A PTFE guard sleeve surrounds a hot glue barrel. Two split clamps hold it to the machine's head; this part is the removable front half of one, and 600 are needed a year.

- Sleeve: 86 across, with a groove 26.8 high turned down to 85, where the clamp lies. PTFE is slippery and creeps, so it wants broad, even contact and no hard squeeze.
- Rear half: its split face lies 1 behind the sleeve's axis. It has M4 threads 11 deep, 48 to either side of the axis, at the middle of the groove's height.
- Load: half of the 0.7 kg sleeve, moved at about 5 m/s².
- Screws go in from the front, and their heads should not stand out where hands pass.

The load is a few newtons, so the way the strap meets the PTFE decides its shape. A bore of 85 mm, the groove's own diameter, spreads the contact over 26 mm of height. That fits the 26.8 mm groove with 0.4 mm on each side, so the sleeve cannot slip out even with a light grip.

The strap's split face stops 1 mm in front of the axis. With the rear half this leaves a 2 mm gap, and the screws can close the halves on the sleeve.

The ring is 6.5 mm thick and runs into two ears through 6.2 mm fillets, 106 mm wide in all. Each ear is 23 mm deep, with the M4 head sunk 4 mm into it. The outline is milled from a 6061 block, then the ears are drilled from the front. Black anodising finishes it.

The model, in CadQuery:

```python
"""Clamp strap."""

import cadquery as cq

CLEARANCE = {3: 3.4, 4: 4.5, 5: 5.5, 6: 6.6, 8: 9}  # ISO 273 medium
COUNTERBORE = {3: 6.2, 4: 7.6, 5: 9.5}
BAND_W = 106
BAND_H = 26
BAND_R = 49
BAND_EAR = 24
BAND_GAP = 2
BAND_SCREW_X = 48
SLEEVE_D = 86
BAND_BORE = SLEEVE_D - 1

ears = (
    cq.Workplane("XY")
    .box(BAND_W, 2 * BAND_EAR, BAND_H, centered=(True, True, False))
    .edges("|Z")
    .fillet(1)
)
upper_half = cq.Workplane("XY", origin=(0, -BAND_GAP / 2, 0)).box(
    2 * BAND_W, BAND_W, BAND_H, centered=(True, False, False)
)

strap = (
    cq.Workplane("XY")
    .circle(BAND_R)
    .extrude(BAND_H)
    .union(ears)
    .edges("|Z")
    .filter(lambda e: abs(e.Center().x) < BAND_R - 1)
    .fillet(6.2)
    .cut(cq.Workplane("XY").circle(BAND_BORE / 2).extrude(BAND_H))
    .cut(upper_half)
)

strap = (
    strap.copyWorkplane(cq.Workplane("XZ", origin=(0, -BAND_R, BAND_H / 2)))
    .pushPoints([(-BAND_SCREW_X, 0), (BAND_SCREW_X, 0)])
    .cboreHole(CLEARANCE[4], COUNTERBORE[4], BAND_R - BAND_EAR + 4, depth=BAND_R)
)

result = strap
```
